Two bent steel tubes run side by side from a cabinet down towards the floor, and racking works them against each other. Tie them together part of the way round their bend.

Both tubes are 25 mm across with a 2 mm wall, their centres 81 mm apart, bent to a 112 mm radius in parallel planes. The tie crosses squarely from one to the other and is welded to both.

A sideways push of 80 N on the parked cabinet puts about 40 N on each leg frame at the floor, 0.37 m below the tubes' root, which makes 15 N m. Lower down, a rail joins the two tubes and runs on to one side, to a castor 0.285 m from the middle between them. That castor is rated for 30 kg, which makes 84 N m more, so allow 99 N m. The frame is powder coated as one piece and wiped daily, so it should have no open ends or ledges. Yearly need: 120.

Round tube leaves no ledge to wipe and has no weak direction. I take mild steel, 22 mm with a 2 mm wall. Even if this piece took all 99 N m, the stress would be 99,000 ÷ 577 mm³ = 172 MPa, under the steel's yield of 235 MPa.

The tube is 3 mm thinner than the ones it joins. Its ends therefore land on their flanks, with 1.5 mm over on each side for the weld, instead of running off past the edge.

It is sawn 67 mm long and coped at both ends with a 25 mm cutter in a jig, on centres 81 mm apart. The cope is straight and the legs are bent, but over 22 mm a 112 mm radius departs by only 0.5 mm, which the weld fills. The copes close the ends and set the legs' spacing while they are tacked.

The part in build123d (millimetres):

```python
"""Leg rung."""

from build123d import *

SIDES = (-1, 1)
LEG_D = 25
LEG_WALL = 2
LEG_X = 163
BRACE_X = 82
RUNG_D = 22
COPE = 7


def at_x(x):
    """Sketch plane with y across and z up; it extrudes to the right."""
    return Plane.YZ.offset(x)


def at_z(z):
    return Plane.XY.offset(z)


def pad(plane, shape, height, at=((0, 0),), mode=Mode.ADD):
    """Extrudes a sketch from a plane, at each of these points."""
    for u, v in at:
        extrude(plane * Pos(u, v) * shape, amount=height, dir=plane.z_dir, mode=mode)


def pocket(plane, shape, depth, at=((0, 0),)):
    """Cuts a sketch into the face that lies on a plane."""
    pad(plane, shape, -depth, at, Mode.SUBTRACT)


def disc(d, bore=0):
    with BuildSketch() as shape:
        Circle(d / 2)
        if bore:
            Circle(bore / 2, mode=Mode.SUBTRACT)
    return shape.sketch


def drill(plane, d, depth, at=((0, 0),)):
    pocket(plane, disc(d), depth, at)


half = (LEG_X - BRACE_X) / 2
with BuildPart() as rung:
    pad(at_x(COPE - half), disc(RUNG_D, RUNG_D - 2 * LEG_WALL), 2 * (half - COPE))
    drill(at_z(LEG_D), LEG_D, 2 * LEG_D, [(s * half, 0) for s in SIDES])

result = rung.part
```
